The fixed counter blade of small pruning shears holds a live stem of up to 8 mm while a sharp blade shears past it. With the pivot as origin and the sliding face as z = 0, the shut blade's edge lies on a 32.5 mm radius about (-17.5, 21), on the -y side, out to x = -42. The rear end sits in a handle seat 8.15 mm wide at 14.5° to +x, with M4 screws at (19.7, 8.3) and 11 mm beyond. A pivot bolt must not turn in this part: its shoulder is 6.7 mm across with two flats 6.0 mm apart, lying at 84° to x, and runs 2.0 mm into the part before it narrows. A washer and nut clamp the outer face. The handle brings 300 N at x = 75, and the pivot sees 1,800 N. It works in sap and rain; 100,000 are needed yearly.

The stem must not slide forward, so the counter edge is hollow: 24 mm out it lies 8 mm deeper than at the tip. The shut blade still passes it out to the blade's own tip.

I blank the part from C45 strip. It needs toughness more than a keen edge, and it is hardened because the tang sees about 660 MPa at the first screw hole (16.5 N m on 25 mm³). At 2.8 mm thick it stands 0.8 mm beyond the end of the bolt's shoulder, so the nut always clamps the plate.

The keyed hole has 0.15 mm of play and is shaved while the steel is soft. Its round sides take the cutting load. After hardening, the counter edge is ground at 60°, and the sliding face 0.05 mm hollow, deepest 8 mm ahead of the pivot, so the tightened joint springs the tips together. Nickel plating keeps off rust.

The part in OpenSCAD (millimetres):

```openscad
// Hook.

$fn = 96;

TANG = [19.7, 8.3];  // first screw
TANG_SLANT = 14.5;
TANG_W = 8;
TANG_END = 13;
SCREW_PITCH = 11;
THROAT_R = 6;  // blends into the tang's inner edge; eased for strength
NECK_R = 15;  // blends into the tang's outer edge
SCREW_HOLE = 4.3;
BORE = 6.8;
HOOK_T = 2.8;  // as ground
HOOK_HOLLOW = [[-3.7, 8.9, 5], [-8.3, 2.4, 9], [-9, -3, 5], [-24.5, -9.2, 23]];  // behind the blade
HOOK_BACK = [[-42.7, 1.9, 1.3], [-44.6, -0.2, 1.3], [-23.7, -22.8, 37], [7.6, -5.6, 9]];
HOOK_THROAT = -8.8;  // along the tang
HOOK_NECK = -13.5;
HOOK_EDGE = [[-11.2, 0.5], [-10.5, -3.9, 4], [-24.5, -9.6, 22.5], [-46, 3.6]];  // the ground counter edge; it runs out at both ends
HOOK_EDGE_ANGLE = 60;
SET_X = [-43, -8, 6];  // its face is hollow from tip to boss: the nut springs the plates together where the edges cross
SET_DEPTH = 0.05;
KEY_PLAY = 0.15;  // the plated bolt slides in the shaved and hardened hole; its flats lie along the cutting load, so the round sides bear it
HEAD_TURN = 84;
SHANK_D = BORE - 0.1;
KEY_FLATS = 6;
ARC_STEPS = 48;  // facets in each rounded corner

function on_tang(along, across) = TANG + [
    along * cos(TANG_SLANT) - across * sin(TANG_SLANT),
    along * sin(TANG_SLANT) + across * cos(TANG_SLANT)
];

SCREWS = [for (k = [0:1]) on_tang(k * SCREW_PITCH, 0)];

function xy(p) = [p.x, p.y];
function unit(v) = v / norm(v);
function toward(a, b) = unit(xy(b) - xy(a));
function left(d) = [-d.y, d.x];

// Open line through [x, y] ends and [x, y, radius] corners, shifted to its left.
function fillet_polyline(points, shift = 0) =
    let (last = len(points) - 1)
    [
        xy(points[0]) + shift * left(toward(points[0], points[1])),
        for (i = [1:last - 1])
            let (
                r = points[i][2],
                back = toward(points[i], points[i - 1]),
                ahead = toward(points[i], points[i + 1]),
                half = acos(back * ahead) / 2,
                centre = xy(points[i]) + unit(back + ahead) * r / sin(half),
                turn = sign(cross(ahead, back)),  // 1 to the left, -1 to the right
                heading = atan2(-back.y, -back.x)
            )
            for (k = [0:ARC_STEPS])
                let (a = heading + turn * ((180 - 2 * half) * k / ARC_STEPS - 90))
                centre + (r - turn * shift) * [cos(a), sin(a)],
        xy(points[last]) + shift * left(toward(points[last - 1], points[last]))
    ];

module hook_blank() {
    polygon(fillet_polyline([
        on_tang(TANG_END, TANG_W / 2),
        [each on_tang(HOOK_NECK, TANG_W / 2), NECK_R],
        each HOOK_HOLLOW,
        each HOOK_BACK,
        [each on_tang(HOOK_THROAT, -TANG_W / 2), THROAT_R],
        on_tang(TANG_END, -TANG_W / 2)
    ]));
    translate(on_tang(TANG_END, 0))
        rotate(TANG_SLANT)
            circle(d = TANG_W);
}

module keyed_hole() {
    intersection() {
        circle(d = SHANK_D + KEY_PLAY);
        rotate(HEAD_TURN)
            square([2 * BORE, KEY_FLATS + KEY_PLAY], center = true);
    }
}

module counter_edge() {
    lean = 1 / tan(HOOK_EDGE_ANGLE);
    // [to the left of the edge, up]
    section = [
        [-lean, -1],
        [(HOOK_T + 1) * lean, HOOK_T + 1],
        [-1, HOOK_T + 1],
        [-1, -1]
    ];
    n = len(fillet_polyline(HOOK_EDGE));
    polyhedron(
        points = [
            for (s = section)
                for (p = fillet_polyline(HOOK_EDGE, s[0]))
                    [p.x, p.y, s[1]]
        ],
        faces = [
            [for (j = [0:3]) j * n],
            [for (j = [3:-1:0]) j * n + n - 1],
            for (j = [0:3])
                let (a = j * n, b = (j + 1) % 4 * n)
                for (i = [0:n - 2])
                    [b + i, a + i, a + i + 1, b + i + 1]
        ]
    );
}

module hollow() {
    rotate([90, 0, 0])
        linear_extrude(40, center = true)
            polygon([
                [SET_X[0], 0],
                [SET_X[1], SET_DEPTH],
                [SET_X[2], 0],
                [SET_X[1], -1]
            ]);
}

module screw_holes() {
    for (p = SCREWS)
        translate(p)
            circle(d = SCREW_HOLE);
}

difference() {
    linear_extrude(HOOK_T)
        difference() {
            hook_blank();
            keyed_hole();
            screw_holes();
        }
    counter_edge();
    hollow();
}
```
